At the rear of a scissor lift the lowest arms turn on an axle whose end is exposed at the side. A guard is needed there that keeps shoes and hands off it.

Datum: the axle's axis and the lift's middle plane; x forward, y outward, z up.
- Steel base plate to stand on: top at z = -27, from x = -30 to 80, out to y = 290.
- Axle: 20 mm in diameter, ends at y = 227. The axle, and a reamer for 23 mm bores, must be able to pass through on this side after welding.
- Bearing lug: y = 200 to 220, top at z = 22.
- Rail: from x = 30 forward, outer face at y = 240, top at z = 28.
- The platform comes down to z = 118, and its rear edge is at x = -105. The guard should reach back as far.
- The scissor's middle pivot comes down straight above the axle, to z = 74. Its washer, 37 mm across, and its nut lie between y = 196 and 227.
- A bump of 1.4 kN may come lengthwise on the rear end.

60 a year, for this side only.

A single angle does the job: 4 mm S235, laser-cut and folded once. Its wall stands at y = 260, clear of axle end and rail, and its flange turns inward over the lug at z = 50. It clears the rail by 18 mm and the lowered platform by 68 mm, but the middle pivot's washer by only 5.5 mm, so it can't sit much higher. That gap can crush a finger: the angle guards the axle, not the scissor above it. The lift therefore moves only while someone holds its control or, docked at a station, with an alarm sounding, and the angle's wall must carry a sign that warns of crushing.

The wall runs from x = -105 to 95. Its rear end is a nose 60 mm high with a 30 mm radius, so no corner meets a shin. The flange starts only at x = -40, which leaves the nose flat and still covers the pivot.

A 24 mm hole on the axis lets the reamer and the axle through, so the lugs can be finished in line after welding.

The weld along the plate is 110 mm long. A bump of 1.4 kN at mid-height of the nose, 30 mm up, bends it with 42 N m, or about 7 MPa on a 3 mm throat.

The part in FreeCAD (millimetres):

```python
"""Far ear. The axle's axis lies at x = -650, z = 222, and the lift's middle plane at y = 0."""

import math

import FreeCAD as App
import Part
from FreeCAD import Vector

DECK_Z = 180
BASE_T = 15
BASE_Z = DECK_Z + BASE_T
CHANNEL = (55, 45, 5)  # high, wide, wall
CHANNEL_Y = 240
EAR_X = (-755, -555)
EAR_Y = 260
EAR_TOP = 272
EAR_T = 4
FOOT_X = -650
ROLLER_D = 44
FOOT_Z = BASE_Z + CHANNEL[2] + ROLLER_D / 2
AXLE_BUSH_D = 23
AXLE_WAY = AXLE_BUSH_D + 1  # in ear and platform, for the reamer and the axle

x0, x1 = EAR_X
nose, flange = 30, CHANNEL_Y - CHANNEL[1] + 2
radius = 5  # inside the bend
spare = 10  # the sheet and the outline overlap by this much

# Section of the folded sheet
xs = x0 - spare
outer = radius + EAR_T
yc, zc = EAR_Y - outer, EAR_TOP - outer
c45 = math.cos(math.radians(45))

p1 = Vector(xs, flange, EAR_TOP)
p2 = Vector(xs, yc, EAR_TOP)
p3 = Vector(xs, EAR_Y, zc)
p4 = Vector(xs, EAR_Y, BASE_Z)
p5 = Vector(xs, EAR_Y - EAR_T, BASE_Z)
p6 = Vector(xs, EAR_Y - EAR_T, zc)
p7 = Vector(xs, yc, EAR_TOP - EAR_T)
p8 = Vector(xs, flange, EAR_TOP - EAR_T)
section = Part.Wire([
    Part.LineSegment(p1, p2).toShape(),
    Part.Arc(p2, Vector(xs, yc + outer * c45, zc + outer * c45), p3).toShape(),
    Part.LineSegment(p3, p4).toShape(),
    Part.LineSegment(p4, p5).toShape(),
    Part.LineSegment(p5, p6).toShape(),
    Part.Arc(p6, Vector(xs, yc + radius * c45, zc + radius * c45), p7).toShape(),
    Part.LineSegment(p7, p8).toShape(),
    Part.LineSegment(p8, p1).toShape(),
])
sheet = Part.Face(section).extrude(Vector(x1 - x0 + 2 * spare, 0, 0))

# Outline seen along y, with the round nose
step_x = x0 + 2 * nose + 5
step_z = BASE_Z + 2 * nose
nose_low = Vector(x0 + nose, 0, BASE_Z)
nose_high = Vector(x0 + nose, 0, step_z)
outline = Part.Wire([
    Part.Arc(nose_high, Vector(x0, 0, BASE_Z + nose), nose_low).toShape(),
    *Part.makePolygon([
        nose_low,
        Vector(x1, 0, BASE_Z),
        Vector(x1, 0, EAR_TOP + spare),
        Vector(step_x, 0, EAR_TOP + spare),
        Vector(step_x, 0, step_z),
        nose_high,
    ]).Edges,
])
ear = sheet.common(Part.Face(outline).extrude(Vector(0, EAR_Y + spare, 0)))

# the foot axle goes in here
ear = ear.cut(Part.makeCylinder(AXLE_WAY / 2, EAR_Y + spare - flange, Vector(FOOT_X, flange, FOOT_Z), Vector(0, 1, 0)))

result = ear.removeSplitter()
Part.show(result)
```
